- Outer half of a walking toy's left leg, which swings 6° each way about 68 times a minute.
- Datum: hip axis on the joint between the leg's halves; x forward, y outward, z up, in mm.
- Inner half: same outline; brings 2.6 screws from inside at (x, z) = (-16, -70), (19, -49), (-19, -24). It has a rebate for a lip, 0.9 wide and 1.15 deep, and a peg of its own for the foot's inner arch.
- Hip axle: a pilot 10 in diameter, from y = 4 to 7, chamfered over its last 0.5. Pressing on the leg must drive the axle into the torso.
- Foot: flat top at z = -85.3, with two arches at x = -13, centred on y = -1.2 and 7.2. Each is 3 thick and 11 wide, with an opening 4.5 wide and 6 high. The foot hangs by them and must not turn.
- Load: 50 N on the foot, which puts 41 N on the pilot.
- The outside shows, so no screw heads. 100,000 a year.

The visible side is a scaled, muscled shell, so I mould it in ABS with 2 mm walls and put the screw posts inside. The screws come from the other half and leave this face clean. A 0.8 mm lip lines the joint up.

The pilot turns in a 10.2 mm socket, 3 mm deep. Its lead-in and the pilot's chamfer leave 2.1 mm to bear. At 41 N the pressure is 41 / (10 × 2.1) = 2.0 MPa, low enough for a greased moulded hole. Five ribs spread that load into the wall. The socket's floor is a ring round an 8 mm recess, and it pushes the axle home.

At the ankle a window lets the arches in. A flat-topped peg, 4.2 mm wide, fills the outer arch's opening to within 0.1 mm of the bar; the inner arch hangs on the inner half's peg. The foot is captured as the halves close and needs no screw of its own.

CAD program (CadQuery, mm):

```python
"""Left leg outer.

x and z are the whole toy's here: the hip axis lies at x = -3, z = 120. The part's y starts at the joint of the halves;
HIP_PILOT, LEG_Y and FOOT_Y count y from the toy's middle.
"""

import math
import cadquery as cq


def spot(at, reach, angle):
    """The point of the side view (x, z) that lies so far from another, at that angle above +x."""
    return at[0] + reach * math.cos(math.radians(angle)), at[1] + reach * math.sin(math.radians(angle))


SCALE_PITCH = 3.2
SCALE_DEPTH = 0.35
LEG = [  # from the top of the thigh to the ankle, front end first, with the leg in the middle of its swing
    (2, 157.7, -8, 157.7, 1, 0.50, 2.0, 2.0),
    (12, 155, -18, 155, 4, 0.50, 2.0, 2.0),
    (23, 148, -29, 148, 7, 0.50, 2.0, 2.0),
    (31, 137, -37, 137, 11, 0.50, 2.0, 2.0),
    (35, 120, -41, 120, 14, 0.50, 1.9, 2.1),
    (31, 104, -37, 104, 14, 0.50, 2.0, 2.2),
    (29, 90, -28, 92, 12, 0.50, 2.1, 2.1),
    (34, 76, -19, 83, 12, 0.45, 2.1, 2.1),
    (26, 65, -21, 75, 13, 0.52, 2.0, 2.1),
    (9, 56, -25, 63, 12, 0.56, 2.0, 2.2),
    (-3, 47, -30, 49, 11.5, 0.48, 2.2, 2.1),
    (-4, 40, -27.5, 41, 12.5, 0.50, 2.4, 2.4),
    (-2, 34, -29, 34, 14.5, 0.50, 2.6, 2.6)]
LEG_FOLDS = [
    (-25, 136, -15, 104, 5, 1.2), (-5, 144, 5, 102, 5, 1.2), (15, 136, 20, 100, 4, 1.4), (25, 78, 23, 74, 6, 1.5),  # thigh muscles, knee
    (-16, 88, 8, 80, 3.1, -1.0), (-12, 72, -4, 66, 6, 1.5), (9, 62, -7, 52, 2.4, 1.2), (-10, 50, -10, 38, 2.4, 1.2), (-17, 56, -18, 38, 2.2, -0.6), (-24, 62, -25, 38, 2.4, 0.8),
    (-25.5, 53, -24, 45, 2.8, 2.2), (-14, 56, -14, 38, 1.8, 1.3)]  # knob and tendon of the hock
LEG_WALL = 2.0
DRAFT, RIB, REACH, SKIRT, LEAD_IN = 0.6, 1.1, 45, 2.5, 0.4
SHUT_DRAFT = 3  # of a hidden window or end face, along which the halves of a mould shut on each other
LIP, LIP_HIGH = 0.8, 1.0  # the stepped lip that lines two halves up
SCREW_PILOT, SCREW_POST = 2.1, 4.8  # for pan-head tapping screws for plastics
HIP = (-3, 120)
HIP_RIBS = (90, 150, 210, 270, 330)
JOURNAL_PLAY = 0.2
HIP_PILOT = (10, 43, 46)
CRANK_REACH = 28.5
THROW = 3
SWING = math.degrees(math.atan2(THROW, CRANK_REACH))
LEG_Y = 39
FOOT_Y = 42
LEG_SCREWS = [(-19, 50), (16, 71), (-22, 96)]
ROLLER_D = 15
ROLLER_UP = 1
FOOT_AHEAD, ANKLE_HIGH = 8, 28
FOOT_DROP = (HIP[1] - ROLLER_D / 2 - FOOT_AHEAD * math.sin(math.radians(SWING))) / math.cos(math.radians(SWING))
FOOT = (HIP[0] + FOOT_AHEAD, HIP[1] - FOOT_DROP - ROLLER_UP)
ARCH_X = -21
ARCH_Z = 4.2
ARCH_T = 3
ARCH_PEG = 4.2
ARCH_HIGH = 6
ARCH_HALF = 5.5


def clamp(value, low=0.0, high=1.0):
    return min(max(value, low), high)


def totals(steps):
    """The running total of these steps, from 0."""
    run = [0]
    for step in steps:
        run.append(run[-1] + step)
    return run


def passed(run, s):
    """How many values of a running total lie at or before s."""
    return sum(value <= s for value in run)


def eased(rows, step, multiple=2):
    """Rows at even steps, on curves that pass through the given ones and never overshoot them."""
    gaps = [math.hypot((math.dist(a[:2], b[:2]) + math.dist(a[2:4], b[2:4])) / 2, 0.7 * (b[4] - a[4])) for a, b in zip(rows, rows[1:])]
    rates = [[(v - u) / h for u, v in zip(a, b)] for a, b, h in zip(rows, rows[1:], gaps)]
    slopes = [rates[0], *([2 * p * q / (p + q) if p * q > 0 else 0 for p, q in zip(a, b)] for a, b in zip(rates, rates[1:])), rates[-1]]
    run, count, out = totals(gaps), max(round(sum(gaps) / step / multiple), 3) * multiple, []
    for i in range(count + 1):
        s = run[-1] * i / count
        k = min(passed(run, s), len(gaps)) - 1
        t, h = (s - run[k]) / gaps[k], gaps[k]
        out.append([(1 + 2 * t) * (1 - t) ** 2 * a + t * (1 - t) ** 2 * h * p + t * t * (3 - 2 * t) * b + t * t * (t - 1) * h * q
                    for a, b, p, q in zip(rows[k], rows[k + 1], slopes[k], slopes[k + 1])])
    return out


def inset(rows, wall):
    """The rows of the room that a wall leaves inside a body."""
    fine, out = eased(rows, 0.4), []
    widest = [(r[0] + (r[2] - r[0]) * r[5], r[1] + (r[3] - r[1]) * r[5]) for r in fine]
    across = [cq.Vector(r[2] - r[0], r[3] - r[1]).normalized() for r in fine]
    run = totals(abs(u.x * (b[1] - a[1]) - u.y * (b[0] - a[0])) for a, b, u in zip(widest, widest[1:], across))
    for i in range(401):
        s = wall + (run[-1] - 2 * wall) * i / 400
        k = passed(run, s) - 1
        r = [a + (b - a) * (s - run[k]) / (run[k + 1] - run[k]) for a, b in zip(fine[k], fine[k + 1])]
        a, b, u = fine[max(k - 5, 0)], fine[min(k + 6, len(fine) - 1)], cq.Vector(r[2] - r[0], r[3] - r[1]).normalized()
        top, bottom = (wall / max(abs(u.cross(cq.Vector(b[j] - a[j], b[j + 1] - a[j + 1]).normalized()).z), 0.3) for j in (0, 2))
        length = math.dist(r[:2], r[2:4])
        width = min(q[4] - math.sqrt(wall ** 2 - (t - s) ** 2) for q, t in zip(fine, run) if abs(t - s) < wall)
        if width > 1 and length - top - bottom > 3:
            middle = clamp((r[5] * length - top) / (length - top - bottom), 0.2, 0.8)
            out.append((r[0] + u.x * top, r[1] + u.y * top, r[2] - u.x * bottom, r[3] - u.y * bottom, width, middle, r[6], r[7]))
    return [*out[:-2:3], out[-1]]


def contour(row, count):
    """Points at even steps round a row's section: (distance from its first end, half width). It leaves the parting with 3 degrees of draft."""
    length, (width, middle, full_a, full_b) = math.dist(row[:2], row[2:4]), row[4:8]
    fine = []
    for k in range(-60, 61):
        full, reach = (full_a, middle * length) if k < 0 else (full_b, (1 - middle) * length)
        turn = math.pi / 2 * k / 60
        size = (abs(math.sin(turn)) ** full + abs(math.cos(turn)) ** full) ** (-1 / full)
        y, s = width * size * math.cos(turn), size * math.sin(turn)
        fine.append((middle * length + s * (reach - min(0.055 * y, reach / 2)), y))
    run, out = totals(math.dist(a, b) for a, b in zip(fine, fine[1:])), []
    for j in range(count + 1):
        s = run[-1] * j / count
        i = min(passed(run, s), len(fine) - 1)
        t = (s - run[i - 1]) / (run[i] - run[i - 1])
        out.append(tuple(a + (b - a) * t for a, b in zip(fine[i - 1], fine[i])))
    return out


def swell(folds, x, z):
    """How far the folds lift the skin at (x, z); where two narrow ridges meet, the higher one counts, while broad folds and hollows add up."""
    broad, narrow = 0, [0]
    for x0, z0, x1, z1, radius, height in folds:
        t = clamp(((x - x0) * (x1 - x0) + (z - z0) * (z1 - z0)) / ((x1 - x0) ** 2 + (z1 - z0) ** 2))
        lift = height * math.exp(-(math.dist((x, z), (x0 + t * (x1 - x0), z0 + t * (z1 - z0))) / radius) ** 2)
        if radius > 3 or height < 0:
            broad += lift
        else:
            narrow.append(lift)
    return broad + max(narrow)


def net(rows, folds, pitch, scales=0.0):
    """The control points of a left half body, row by row, with a skirt past the parting.
    scales is the depth of the grooves that run both ways between the scales."""
    out = []
    rows = eased(rows, pitch / 4, 4) if scales else eased(rows, pitch)
    girths = sorted(0.65 * math.dist(r[:2], r[2:4]) + 1.2 * r[4] for r in rows)
    count = max(round(girths[len(rows) * 2 // 3] / pitch), 4) * 3 if scales else max(round(girths[len(rows) * 2 // 3] / pitch), 12)
    for i, r in enumerate(rows):
        if scales and i % 4 == 0 and 0 < i < len(rows) - 1:  # the flat top of a scale needs no row
            continue
        u, line, points = cq.Vector(r[2] - r[0], r[3] - r[1]).normalized(), contour(r, count), []
        lean = cq.Vector(0, 0)
        if i in (0, len(rows) - 1):  # the end faces have draft
            other, lean = rows[1 if i == 0 else -2], cq.Vector(-u.y, u.x)
            lean = lean * math.copysign(0.012, lean.dot(cq.Vector(other[0] + other[2] - r[0] - r[2], other[1] + other[3] - r[1] - r[3])))
        fineness = clamp(math.dist(line[0], line[1]) / pitch * 6 - 0.6)
        depth = scales * clamp(r[4] / 5)
        for j, (s, y) in enumerate(line):
            a, b, x, z = line[max(j - 1, 0)], line[min(j + 1, count)], r[0] + u.x * s, r[1] + u.y * s
            ns, ny = (a[1] - b[1]) / math.dist(a, b), (b[0] - a[0]) / math.dist(a, b)
            if i % 4 == 2:  # a groove
                sunk = depth
            else:
                sunk = 1.3 * depth * fineness * (j % 3 == 0) * clamp((ny - 0.35) / 0.25) * clamp(y / 4 - 0.8)
            s, y = s - sunk * ns, y - sunk * ny * clamp(y / 3) + swell(folds, x, z) * clamp(y / 6)
            points.append((r[0] + u.x * s + lean.x * y, y, r[1] + u.y * s + lean.y * y))
        skirts = [(p[0] + way * u.x * 0.2 - lean.x * SKIRT, -SKIRT, p[2] + way * u.y * 0.2 - lean.y * SKIRT) for p, way in ((points[0], -1), (points[-1], 1))]
        out.append([skirts[0], *points, skirts[1]])
    return out


def curve(points):
    """The quadratic B-spline of these control points: it touches each inner side of their polygon at its middle."""
    touched = [points[0], *((a + b) / 2 for a, b in zip(points[1:-2], points[2:-1])), points[-1]]
    tangents = [b - a for a, b in zip(points, points[1:])]
    tangents[0], tangents[-1] = tangents[0] * 2, tangents[-1] * 2
    return cq.Edge.makeSpline(touched, tangents=tangents, parameters=[float(k) for k in range(len(touched))], scale=False)


def section(points, parts):
    """The smooth curve of these control points, in so many edges, closed by a line."""
    points = [cq.Vector(*p) for p in points]
    cuts = [round(len(points) * k / parts) for k in range(parts + 1)]
    joint = lambda i: [(points[i - 1] + points[i]) / 2] if 0 < i < len(points) else []
    runs = [joint(a) + points[a:b] + joint(b) for a, b in zip(cuts, cuts[1:])]
    return cq.Wire.assembleEdges([*(curve(run) for run in runs), cq.Edge.makeLine(points[-1], points[0])])


def lofted(points, ruled=False):
    """The solid through a net's sections."""
    return cq.Workplane(obj=cq.Solid.makeLoft([section(row, max(len(row) // 24, 1) if ruled else 1) for row in points], ruled))


def beyond(y=0.0):
    """All that lies past the parting of a left half."""
    return cq.Workplane("XY", origin=(-350, y - 60, -100)).box(700, 60, 500, centered=False)


def skin(rows, folds, scales):
    """A left half body with its folds and scales."""
    return lofted(net(rows, folds, SCALE_PITCH, scales), ruled=True).cut(beyond())


def room(rows, wall, folds, step=3.5):
    """The room inside a left half body. It follows the broad folds and runs past the parting."""
    return lofted(net(inset(rows, wall), [f for f in folds if f[4] > 3 or f[5] < 0], step))


def lip(rows, wall):
    """The slab on the parting that lines this half up with the other."""
    lines = eased(inset(rows, wall - LIP), 3.5)
    front, back = [tuple(r[:2]) for r in lines], [tuple(r[2:4]) for r in reversed(lines)]
    return (
        cq.Workplane("XZ")
        .spline(front)
        .lineTo(*back[0])
        .spline(back[1:], includeCurrent=True)
        .close()
        .extrude(LIP_HIGH)
    )


def widening(y0, y1, draft):
    return abs(y1 - y0) * math.tan(math.radians(draft))


def block(x0, x1, z0, z1, r, y0, y1, draft=DRAFT, grow=0.0):
    """An oblong with round corners, placed from the foot and grown by an offset, from y0 to y1; it widens toward y1 by the draft."""
    outline = lambda more: cq.Sketch().rect(x1 - x0 + 2 * more, z1 - z0 + 2 * more).vertices().fillet(r + more)
    return (
        cq.Workplane("XZ", origin=(FOOT[0] + (x0 + x1) / 2, y0, FOOT[1] + (z0 + z1) / 2))
        .placeSketch(outline(grow), outline(grow + widening(y0, y1, draft)).moved(cq.Location((0, 0, y0 - y1))))
        .loft(ruled=True)
    )


def spoke(at, inner, outer, y0, y1, angle):
    """A rib that runs outward from a point at that angle."""
    x, z = spot(at, (inner + outer) / 2, angle)
    wide = RIB + 2 * widening(y0, y1, DRAFT)
    return (
        cq.Workplane("XZ", origin=(x, y0, z))
        .slot2D(outer - inner + RIB, RIB, angle)
        .workplane(offset=y0 - y1)
        .slot2D(outer - inner + wide, wide, angle)
        .loft(ruled=True)
    )


def post(at, d, y0, y1, draft=DRAFT):
    """A round post that is d across at y0."""
    return cq.Workplane(obj=cq.Solid.makeCone(
        d / 2, d / 2 + widening(y0, y1, draft), abs(y1 - y0), cq.Vector(at[0], y0, at[1]), cq.Vector(0, y1 - y0, 0)))


def socket(at, d, mouth, floor, lead=LEAD_IN):
    """A straight hole with a lead-in at its mouth."""
    return (
        cq.Workplane("XY", origin=(at[0], 0, at[1]))
        .polyline([(0, mouth - 0.2), (d / 2 + lead + 0.2, mouth - 0.2), (d / 2, mouth + lead), (d / 2, floor), (0, floor)])
        .close()
        .revolve(360, (0, 0, 0), (0, 1, 0))
    )


def pilot_hole(at, y=0.0):
    """The tapered hole in which a tapping screw forms its thread, from y."""
    return post(at, SCREW_PILOT + 0.08, y - 0.2, y + 8 * SCREW_PILOT, -DRAFT)


def screw_post(at, y=0.0):
    """A post that ends at y, with its pilot hole."""
    return post(at, SCREW_POST, y, y + REACH).cut(pilot_hole(at, y))


def sewn(body, other, touching="<Y"):
    """A half body with another, which stands on its parting face (a lip) or is sunk into it (a room)."""
    parting = body.faces("<Y").val().cut(*other.faces(touching).vals())
    faces = [*body.faces("not <Y").vals(), *other.faces("not " + touching).vals(), *parting.Faces()]
    return cq.Workplane(obj=cq.Solid.makeSolid(cq.Shell.makeShell(faces)))


LEG_ROWS = [*LEG[:-1], (FOOT[0] - 6.5, FOOT[1] + ANKLE_HIGH + 0.05, FOOT[0] - 34.5, FOOT[1] + ANKLE_HIGH + 0.05, *LEG[-1][4:])]


def ankle_peg(grow=0.0):
    return block(ARCH_X - ARCH_PEG / 2, ARCH_X + ARCH_PEG / 2, ANKLE_HIGH + 0.4, ANKLE_HIGH + ARCH_HIGH - 0.1, 0.6, 0.2 - grow / 2, 20, grow=grow)


def ankle_window(middle):
    """Where the arches of the foot enter the leg, and hang on its peg."""
    return block(ARCH_X - ARCH_HALF - 0.3, ARCH_X + ARCH_HALF + 0.3, ANKLE_HIGH - 1, ANKLE_HIGH + ARCH_HIGH + 0.8, 0.3,
                 middle + ARCH_Z + ARCH_T / 2 + 0.2, -2, SHUT_DRAFT).cut(ankle_peg())


def outer_leg():
    outside = sewn(skin(LEG_ROWS, LEG_FOLDS, SCALE_DEPTH * 0.6), lip(LEG_ROWS, LEG_WALL), ">Y")

    inside = room(LEG_ROWS, LEG_WALL, LEG_FOLDS)
    for at in LEG_SCREWS:
        inside = inside.cut(screw_post(at))
    inside = inside.cut(ankle_peg(0.15))

    d, mouth, floor = HIP_PILOT[0], HIP_PILOT[1] - LEG_Y, HIP_PILOT[2] - LEG_Y + 0.05  # the bearing on the hip axle's pilot; its floor pushes the axle home
    bearing = post(HIP, d + 3.4, mouth, 20)
    for angle in HIP_RIBS:
        bearing = bearing.union(spoke(HIP, d / 2 + 1.4, 14, floor, 20, angle))
    inside = (
        inside.cut(bearing)
        .union(socket(HIP, d + JOURNAL_PLAY, mouth, floor))
        .union(post(HIP, d - 2, floor - 1, LEG[4][4] - LEG_WALL - 0.5, -DRAFT))
        .cut(beyond(-LIP_HIGH))
    )
    return sewn(outside, inside).cut(ankle_window(FOOT_Y - LEG_Y))


result = outer_leg()
```
